An encoder board must stand at a fixed height over a spinning code disc, behind a servo motor's bearing. Heights count from the flat steel ring that this part stands on; x is across, y up, from the shaft's axis.

- Board: underside at 5.85 mm, 31.2 mm across, cut flat at y = 9.7 mm
- Disc and hub: 18 mm across, up to 3.55 mm high
- On a 13.3 mm radius: M2 screws at 0 and 180°, 2 mm dowels at 150 and 300°, all passing through to the board
- Earth screw head, 4 mm across, at (10.1, 9.4) mm, its top 0.05 mm below the steel ring's upper face
- Round it: a steel shield of 31.8 mm bore, which this part must keep from turning. Its lower cut-out is 20 mm wide
- 200 V leads, 0.9 mm thick, rise at x = 1.2 to 8.3 mm, 5 V leads round x = −5.5 mm, both in slack loops up to 17.5 mm high; they must never touch
- 88 °C; 100,000 a year

The part spaces, keys and insulates at once, which one moulding in glass-filled, flame-retardant PBT can do.

It is a ring 31.6 mm across with a 1.3 mm wall, 5.85 mm high, cut flat at y = 10.9 mm to leave the leads their room. Four bosses of 4.2 mm carry screws and dowels; they stay 2 mm clear of the disc. Their holes are 2.2 mm at the top and widen downward with the draft. The dowels place the board, so the moulding sets only its height.

A key 19.6 mm wide and 2 mm high stands in the shield's cut-out, with 0.2 mm a side.

Two walls stand between the voltages. A screen 1 mm thick rises 4 mm above the rim along the board's edge. A fin 1.3 mm thick at x = −1.6 mm stands between the lead groups, up to 16.1 mm high. Alone it cannot rule out that they touch: the loops rise 1.4 mm above it, and those of the 200 V leads dip to y = 9 mm, past its inner edge at 9.8 mm. Further in, it would bar the board's way down. The leads' designer is therefore asked for an insulating sleeve on each 200 V lead, fit for 88 °C, of 1 mm bore and 0.2 mm wall, from its plug to its contact. Wherever the loops lie, its wall then stays between the two voltages. It makes the lead 1.4 mm thick, so the loop is to turn 0.25 mm lower, to stay within 17.5 mm. A hollow in the foot clears the earth screw's head.

The model, in OpenSCAD:

```openscad
// Board support.

$fn = 180;

SIDE = 40;
MOULD_DRAFT = 0.7;
LEAD_IN = 0.3;
PLAY = 0.1;
M2_CLOSE = 2.2;
HEAD_D = 4;
FLANGE_T = 5.8;
FRAME_AT = FLANGE_T;
FRAME_L = 31.5;
BRACKET_AT = FRAME_AT + FRAME_L;
BRACKET_L = 7.2;
BEARING_PROUD = 0.15;  // the rear outer ring stands proud of the bracket, so that the retainer clamps it
FIXING_R = 13.3;
DOWEL_ANGLES = [150, 300];
RETAINER_T = 2;
EARTH_R = 13.8;
EARTH_ANGLE = 43;
COVER_AT = BRACKET_AT + BRACKET_L;
REAR_BEARING_END = COVER_AT + BEARING_PROUD;
SUPPORT_AT = REAR_BEARING_END + RETAINER_T;
BOARD_AT = 52.5;
SUPPORT_D = 31.6;
SUPPORT_H = BOARD_AT - SUPPORT_AT;
SUPPORT_WALL = 1.3;
SUPPORT_FLAT = 10.9;
SUPPORT_FLAT_IN = 9.6;
SUPPORT_FOOT = 0.6;
BOSS_D = 4.2;
// walls between the phase leads and the 5 V side
SCREEN_T = 1;
SCREEN_H = 4;
SCREEN_END = 9.4;
FIN_X = -1.6;
FIN_T = 1.3;
FIN_H = 15.5;
FIN_TOP = 16.5;
FLAT_CORNER = 1.5;
SHIELD_T = 0.8;
SHIELD_GAP = 20;
SHIELD_KEY_H = 2;
SHIELD_BORE = SUPPORT_D + 2 * PLAY;

eps = 0.01;

function polar(radius, angle) = [radius * cos(angle), radius * sin(angle)];
function draft(h) = h * tan(MOULD_DRAFT);

SUPPORT_SCREWS = [for (a = [0, 180]) polar(FIXING_R, a)];
DOWELS = [for (a = DOWEL_ANGLES) polar(FIXING_R, a)];
EARTH_SCREW = polar(EARTH_R, EARTH_ANGLE);

module flatted_circle(d, flat, inset = 0) {
    offset(r = FLAT_CORNER - inset)
        intersection() {
            circle(d / 2 - FLAT_CORNER);
            translate([-d / 2, -d])
                square([d, d + flat - FLAT_CORNER]);
        }
}

// Flatted disc that narrows upwards
module drafted_disc(d, flat, h) {
    hull() {
        linear_extrude(eps)
            flatted_circle(d, flat);
        translate([0, 0, h - eps])
            linear_extrude(eps)
                flatted_circle(d, flat, draft(h));
    }
}

// Block from a corner at the origin, that narrows upwards on all sides
module drafted_block(x, y, h) {
    translate([x / 2, y / 2, 0])
        linear_extrude(h, scale = [1 - 2 * draft(h) / x, 1 - 2 * draft(h) / y])
            square([x, y], center = true);
}

module shell() {
    difference() {
        union() {
            linear_extrude(SUPPORT_FOOT)
                flatted_circle(SUPPORT_D, SUPPORT_FLAT);
            translate([0, 0, SUPPORT_FOOT])
                drafted_disc(SUPPORT_D, SUPPORT_FLAT, SUPPORT_H - SUPPORT_FOOT);
            // Key that stands in the shield's lower cut-out
            translate([0, 0, SUPPORT_FOOT])
                linear_extrude(SHIELD_KEY_H)
                    intersection() {
                        circle(SHIELD_BORE / 2 + SHIELD_T);
                        translate([-SHIELD_GAP / 2 + 2 * PLAY, -SIDE])
                            square([SHIELD_GAP - 4 * PLAY, SIDE]);
                    }
        }
        translate([0, 0, -eps])
            drafted_disc(SUPPORT_D - 2 * SUPPORT_WALL, SUPPORT_FLAT_IN, SUPPORT_H + 2 * eps);
    }
}

// Screen along the board's edge, and a fin between the phase leads and the signal leads; the loops that pass it need sleeves on the phase leads
module screen() {
    top = SUPPORT_FLAT - PLAY;
    translate([FIN_X, top - SCREEN_T, SUPPORT_H])
        drafted_block(SCREEN_END - FIN_X, SCREEN_T, SCREEN_H);
    translate([FIN_X - FIN_T / 2, top - SCREEN_T, SUPPORT_FOOT])
        drafted_block(FIN_T, FIN_TOP - top + SCREEN_T, FIN_H);
}

// It stands on the bearing retainer, so that the optical gap is set from the bearing
difference() {
    union() {
        shell();
        screen();
        // Bosses for the screws and the dowels
        for (p = concat(SUPPORT_SCREWS, DOWELS))
            translate(p)
                cylinder(h = SUPPORT_H, r1 = BOSS_D / 2 - draft(SUPPORT_H), r2 = BOSS_D / 2);
    }
    for (p = concat(SUPPORT_SCREWS, DOWELS))
        translate([p[0], p[1], -eps])
            cylinder(h = SUPPORT_H + 2 * eps, r1 = M2_CLOSE / 2 + draft(SUPPORT_H), r2 = M2_CLOSE / 2);
    // Room for the earth screw's head
    translate([EARTH_SCREW[0], EARTH_SCREW[1], -eps])
        cylinder(h = SUPPORT_FOOT + eps, r = HEAD_D / 2 + LEAD_IN);
}
```
